An ultrasonic array looks at a pipe through a layer of water. This box holds the probe, feeds the water and rides on the pipe. Origin on the pipe under the probe's middle; x along the array, z up.

- Probe: body 160 x 24, ears 197 long, its underside at z 22; nose 140.6 x 14.6 reaching down to z 10; lead leaves at +x, z 45.5. Two clamps, M4 at x ±89.5, y ±16.5.
- Support pins: M6 from below at (±98, ±20), shoulder at z 6.5.
- Foam skirt: 160 x 40 inside, 6 wide, top at z 10.
- Frame: opening 238 x 64.4. The box rocks on two 6 mm pins along y at z 19, in bushes of 8 mm outside. M4 screw ends on the +y side, at x ±50, z 22, must stop it at 8 degrees. Pins and screws reach in to 25 mm from the middle.
- Water: four M5 fittings, 0.2 bar, at most 1 litre a minute. Air must escape at any tilt.
- Presses on the pipe with up to 98 N.
- 60 a year.

One milled block of anodised 6061, 228 x 62 x 45.5 mm, leaves 1.2 mm to the frame on each long side. A pocket from above takes the probe and clamps. Its floor at z 22 has a window for the nose and a rebate for a gasket round it.

From below, a shallow chamber spreads the water. A groove round it backs the foam on both sides, with a lip 1.5 mm thick inside.

Each fitting ends in a 1 mm jet. Four jets at 0.2 bar pass about 0.8 litres a minute. Four 2.2 mm bleeds stand at the chamber's corners, so on top of a pipe or on a wall one is uppermost and lets the air out. Overhead, air gathers at the steel and must leave under the skirt, which is to be tested. The bleeds also keep the chamber at 0.8 kPa, or at 1.1 on top of a pipe, where water fills the pocket up to the notch, 28 mm above the chamber's top. Over 160 x 40 mm that lifts the box with only 7 N.

The long walls are 9 mm thick, enough for the bushes and for two curved slots that run on the stop screws. A notch at +x lets the lead out. The M6 holes end about 1 mm short of the pocket, so water can't pass.

CAD program (build123d, mm):

```python
"""Water box."""

import math
from functools import cache
from build123d import *

PX = (1, 0, 0)
PY = (0, 1, 0)
PZ = (0, 0, 1)
NZ = (0, 0, -1)
PITCH = {3: 0.5, 4: 0.7, 5: 0.8, 6: 1, 8: 1.25, 10: 1.5}
LEAD_IN = 0.5
GASKET_W = 2.5
REBATE = 0.8
BUSH_D = 8
ROLL_Z = 19
ROLL = 8
ROLL_STOPS = (-50, 50)
SKIRTING_SCREW_Z = 22
WATER_BOX, WATER_BOX_FROM, WATER_BOX_TO = (228, 62, 8), 6.5, 52  # with the array across a 1500 mm pipe, the domed support pins hold its underside 1.5 off the crown
PROBE_ROOM, PROBE_FLOOR, WINDOW = (208, 44, 6), 22, (141, 15, 3.5)  # window for 128 elements at 1 mm
CHAMBER = (160, 40, 6)
CHAMBER_TOP = 11
CHAMBER_WALL = 1.5
JET_D = 1  # four jets meter 0.8 litres a minute from 0.2 bar, and the bleeds let that out at 0.8 kPa
BLEED_D, BLEEDS = 2.2, [(x, y) for x in (-75, 75) for y in (-16.5, 16.5)]
NIPPLES = [(x, y) for y in (17, -17) for x in (-55, 55)]
WEAR_PIN_X = 98
WEAR_PIN_Y = 20
WEAR_SHANK = 9
WEAR_PINS = [(x, y) for x in (-WEAR_PIN_X, WEAR_PIN_X) for y in (-WEAR_PIN_Y, WEAR_PIN_Y)]
SKIRT_W = 6
SKIRT_SEAT = 10
PROBE_LEAD_Z = 45.5
CLAMP_X = 89.5
CLAMP_SCREWS = (-16.5, 16.5)


def polar(r, angle, centre=(0, 0)):
    return centre[0] + r * math.cos(math.radians(angle)), centre[1] + r * math.sin(math.radians(angle))


def bearing_of(a, b):
    return math.degrees(math.atan2(b[1] - a[1], b[0] - a[0]))


def at(point, way=PZ):
    """A place whose z axis points along way."""
    return Plane(point, PY if abs(way[0]) == 1 else PX, way).location


def on_z(z, points):
    return [(*p, z) for p in points]


def band(circles):
    """The outline drawn anticlockwise round circles (u, v, r): a negative r is a hollow, 0 a sharp corner."""
    runs = []
    for a, b in zip(circles, [*circles[1:], circles[0]]):
        heading = bearing_of(a, b) - math.degrees(math.asin((b[2] - a[2]) / math.dist(a[:2], b[:2])))
        runs.append((heading, polar(a[2], heading - 90, a), polar(b[2], heading - 90, b)))
    edges = []
    for circle, before, after in zip(circles, [runs[-1], *runs], runs):
        if circle[2]:
            turn = (after[0] - before[0]) % 360 - (360 if circle[2] < 0 else 0)
            edges.append(Edge.make_three_point_arc(before[2], polar(circle[2], before[0] + turn / 2 - 90, circle), after[1]))
        edges.append(Edge.make_line(after[1], after[2]))
    return Face(Wire(edges))


def arc_slot(centre, r, start, end, width):
    """A round-ended slot along an arc, between two angles."""
    half, mid = width / 2, (start + end) / 2
    sides = [Edge.make_three_point_arc(*(polar(r + s, a, centre) for a in (start, mid, end))) for s in (half, -half)]
    ends = [Edge.make_three_point_arc(polar(r + half, a, centre), polar(half, a + t, polar(r, a, centre)), polar(r - half, a, centre)) for a, t in ((start, -90), (end, 90))]
    return Face(Wire([sides[0], ends[1], sides[1], ends[0]]))


def spun(outline):
    """The solid that an outline of (diameter, z) sweeps about z."""
    corners = [(d / 2, 0, z) for d, z in outline]
    return Solid.revolve(Face(Wire.make_polygon([p for p, q in zip(corners, corners[-1:] + corners) if p != q])), 360, Axis.Z)


def sink(points, out, steps):
    """Cuts a hole at each point of a face that looks along out; steps are (diameter, depth)."""
    cutter = spun([(0, -steps[0][1]), *((d, -depth) for d, depth in steps), (0, -steps[-1][1])])
    add([at(p, out) * cutter for p in points], mode=Mode.SUBTRACT)


def point_of(d):
    return d / 2 * math.tan(math.radians(20))


def bored(points, out, d, depth):
    sink(points, out, [(d, 0), (d, depth)])


def seat(points, out, d, depth, lead=LEAD_IN):
    sink(points, out, [(d + 2 * lead, 0), (d, lead), (d, depth)])


def tapped(points, out, d, depth):
    core, drilled = d - PITCH[d], depth + 3 * PITCH[d]
    sink(points, out, [(d, 0), (d, depth), (core, depth), (core, drilled), (0, drilled + point_of(core))])


def prism(plane, outline, amount, mode=Mode.ADD):
    """Extrudes an outline, laid on a plane, along that plane's normal."""
    extrude(plane * outline, amount, dir=plane.z_dir, mode=mode)


def pad(size, centre=(0, 0), grow=0):
    """A rectangle (length, width, corner radius) about a centre."""
    u, v, r = size[0] / 2 - size[2], size[1] / 2 - size[2], size[2] + grow if size[2] else 0
    return band([(centre[0] + a * u, centre[1] + b * v, r) for a, b in ((1, -1), (1, 1), (-1, 1), (-1, -1))])


def patch(u0, u1, v0, v1, r=0):
    return pad((abs(u1 - u0), abs(v1 - v0), r), ((u0 + u1) / 2, (v0 + v1) / 2))


def level(z):
    return Plane.XY.offset(z)


def facing(y):
    """The sketch plane at y that looks along -y; its coordinates are x and z."""
    return Plane.XZ.offset(-y)


@cache
def make_water_box():
    wall = WATER_BOX[1] / 2
    with BuildPart() as box:
        prism(level(WATER_BOX_FROM), pad(WATER_BOX), WATER_BOX_TO - WATER_BOX_FROM)
        prism(level(PROBE_FLOOR), pad(PROBE_ROOM), WATER_BOX_TO, Mode.SUBTRACT)
        prism(level(PROBE_FLOOR), pad(WINDOW, grow=GASKET_W), -REBATE, Mode.SUBTRACT)
        prism(level(PROBE_FLOOR), pad(WINDOW), -PROBE_FLOOR, Mode.SUBTRACT)
        prism(level(CHAMBER_TOP), pad(CHAMBER, grow=-CHAMBER_WALL - 0.2), -CHAMBER_TOP, Mode.SUBTRACT)
        prism(level(SKIRT_SEAT), pad(CHAMBER, grow=SKIRT_W + 0.2) - pad(CHAMBER, grow=-0.2), -SKIRT_SEAT, Mode.SUBTRACT)  # the groove backs the skirt on both sides
        bored(on_z(PROBE_FLOOR, BLEEDS), PZ, BLEED_D, PROBE_FLOOR - CHAMBER_TOP)
        prism(level(PROBE_LEAD_Z - 6.5), patch(CLAMP_X, WATER_BOX[0], -7, 7), WATER_BOX_TO, Mode.SUBTRACT)  # the probe's lead leaves here
        tapped(on_z(PROBE_FLOOR, NIPPLES), PZ, 5, 6.5)
        bored(on_z(CHAMBER_TOP, NIPPLES), NZ, JET_D, 3)
        tapped([(side * CLAMP_X, y, PROBE_FLOOR) for side in (-1, 1) for y in CLAMP_SCREWS], PZ, 4, 8)
        tapped(on_z(WATER_BOX_FROM, WEAR_PINS), NZ, 6, WEAR_SHANK + 1.5)
        for side in (-1, 1):
            seat([(0, side * wall, ROLL_Z)], (0, side, 0), BUSH_D, 7, 0.3)
        for x in ROLL_STOPS:
            stop = (x, SKIRTING_SCREW_Z)
            angle = bearing_of((0, ROLL_Z), stop)
            prism(facing(wall), arc_slot((0, ROLL_Z), math.dist((0, ROLL_Z), stop), angle - ROLL + 0.2, angle + ROLL - 0.2, 4.4), 7, Mode.SUBTRACT)
    return box.part


result = make_water_box()
```
